Gripper hoses run through the middle of a robot's wrist, right beside greased gears. Design the liner that separates them and also closes the gear room at the back. It stands still while the tool flange turns round it at up to 720 °/s.

x is the tool axis, forward from the wrist centre; y is left.
- Hoses need a 50 bore, in line with the flange's own bore, which begins at x = 41.
- The flange's rear part has a 52.2 bore round the liner. A rubber ring in it rubs on the liner at x = 34 to 36.
- The head has a 51.65 seat from x = -10 to 10, a back face at x = -10, and behind that a face at y = -26 with M3 tapped holes at x = -19, z = ±19.5.
- A round gear room, 38 across on the y axis, breaks out through both faces. A pinion turns in it at y = -26.3.
- A side cover closes the head at y = 35.

3,000 a year.

Between the 50 mm hose bore and the 52.2 mm bore of the turning flange there is 1.1 mm a side. I give the liner 0.8 of it: 51.6 outside, with a 0.3 gap. So thin a tube is best turned from the solid, in 6061-T6.

The rubber ring rubs on it at 12.6 × 0.0258 = 0.32 m/s, which would soon groove plain aluminium. The sleeve is therefore hard anodised. Its front edge tapers over the last 1.5 mm, so that it slips under the ring without cutting it.

The gear room opens through two faces at right angles, so the back of the sleeve covers both. A flange 3 mm thick lies on the head's back face and reaches the side cover at y = 35. A foot, also 3 mm thick, lies on the face at y = -26; the hose bore runs on through it and leaves 1 mm at its middle. Both are milled from the turned blank in one piece, which leaves no joint between them for grease to find. Flange sealant closes the joints that remain, against the head and the side cover.

The tube is bonded into its 20 mm long seat, and two M3 screws hold the foot.

The hoses bend over the bore's rear mouth, at x = -13, whenever the wrist does, and slide across the foot's free edges behind it. Left sharp, these would cut into them. The mouth and the foot's two sloping edges are therefore rounded to a 1 mm radius on the hoses' side. The foot's end gets 0.5 mm, as it is only 1 mm thick at its middle. The bore meets the foot's face at a blunt 157°, which needs no radius.

The part in CadQuery (millimetres):

```python
"""Head sleeve. Its z runs along the tool axis, the brief's x; its x is the brief's y, and its y the brief's z."""

import math
import cadquery as cq

CLEARANCE = {3: 3.4, 4: 4.5, 5: 5.5, 6: 6.6, 8: 9, 10: 11, 12: 13.5}


def both(*corners):
    """Corners and their mirror images across the first axis, in order round the outline."""
    return [*corners, *((x, -y) for x, y in corners[::-1] if y)]


HEAD = (-10, 56)
HEAD_SIDE = 35
WRIST_BORE = 50
SLEEVE, SLEEVE_END, SLEEVE_BACK, SLEEVE_FOOT, HEAD_TAIL = 51.6, 40, -13, (-26, -23), 32  # the sleeve's flange and foot close the back of the gear room
SLEEVE_SCREWS = both((-19, 19.5))  # (z, y) on the foot

HEAD_SLEEVE = [(0, HEAD[0]), (SLEEVE / 2, HEAD[0]), (SLEEVE / 2, SLEEVE_END - 1.5), (SLEEVE / 2 - 0.35, SLEEVE_END), (0, SLEEVE_END)]
SLEEVE_FLANGE = both((HEAD_SIDE, 25), (16, 39), (-10, 39), (SLEEVE_FOOT[0], 31))
FOOT_CORNER = [(31, -16), (10, -HEAD_TAIL)]
HOSE_EDGE, THIN_EDGE = 1, 0.5  # radii where the hoses bend and slide: of the bore's mouth and the foot's slopes, and of the foot's thin end

# flange and foot in one block, with the sleeve on top
sleeve = (
    cq.Workplane("XY", origin=(0, 0, -HEAD_TAIL))
    .polyline(SLEEVE_FLANGE).close()
    .extrude(HEAD[0] + HEAD_TAIL)
    .edges("|Z and (>Y or <Y)").fillet(10)
    .edges("|Z and >X").fillet(2)
)
tube = cq.Workplane("XZ").polyline(HEAD_SLEEVE).close().revolve(360, (0, 0), (0, 1))
sleeve = (
    sleeve.union(tube)
    .faces(">Z").workplane(origin=(0, 0, 0)).hole(WRIST_BORE)
    .faces("<Z").edges(cq.selectors.RadiusNthSelector(-1)).fillet(THIN_EDGE)
)

# leaves only the foot behind the flange
room = cq.Workplane("XY").box(50 - SLEEVE_FOOT[1], 100, 20, centered=(False, True, False)).translate((SLEEVE_FOOT[1], 0, SLEEVE_BACK - 20))
sleeve = sleeve.cut(room)

# the bore's rounded mouth
r, z = WRIST_BORE / 2, SLEEVE_BACK
bulge = HOSE_EDGE * (1 - math.sqrt(0.5))
mouth = (
    cq.Workplane("XZ")
    .moveTo(r - 1, z + HOSE_EDGE)
    .lineTo(r, z + HOSE_EDGE)
    .threePointArc((r + bulge, z + bulge), (r + HOSE_EDGE, z))
    .lineTo(r + HOSE_EDGE, z - 1)
    .lineTo(r - 1, z - 1)
    .close()
    .revolve(360, (0, 0), (0, 1))
    .intersect(
        cq.Workplane("XY")
        .box(50 - SLEEVE_FOOT[1], 100, 4, centered=(False, True, True))
        .translate((SLEEVE_FOOT[1], 0, SLEEVE_BACK))
    )  # spares the foot
)
sleeve = sleeve.cut(mouth)

# what is cut off the foot's corner, seen along the slope
a, b = FOOT_CORNER
rise = (a[0] - b[0], a[1] - b[1])
slope = (
    cq.Workplane(cq.Plane(origin=(SLEEVE_FOOT[1], *b), xDir=(1, 0, 0), normal=(0, *rise)))
    .workplane(offset=-5)
    .moveTo(-4, 0)
    .lineTo(-HOSE_EDGE, 0)
    .tangentArcPoint((0, -HOSE_EDGE), relative=False)
    .lineTo(1, -HOSE_EDGE)
    .lineTo(1, 30)
    .lineTo(-4, 30)
    .close()
    .extrude(5 + math.hypot(*rise) + 3.2)  # ends just short of the flange
)
sleeve = sleeve.cut(slope).cut(slope.mirror("XZ"))

# clearance holes through the foot
holes = (
    cq.Workplane("YZ", origin=(SLEEVE_FOOT[0], 0, 0))
    .pushPoints([(y, z) for z, y in SLEEVE_SCREWS])
    .circle(CLEARANCE[3] / 2)
    .extrude(SLEEVE_FOOT[1] - SLEEVE_FOOT[0])
)

result = sleeve.cut(holes)
```
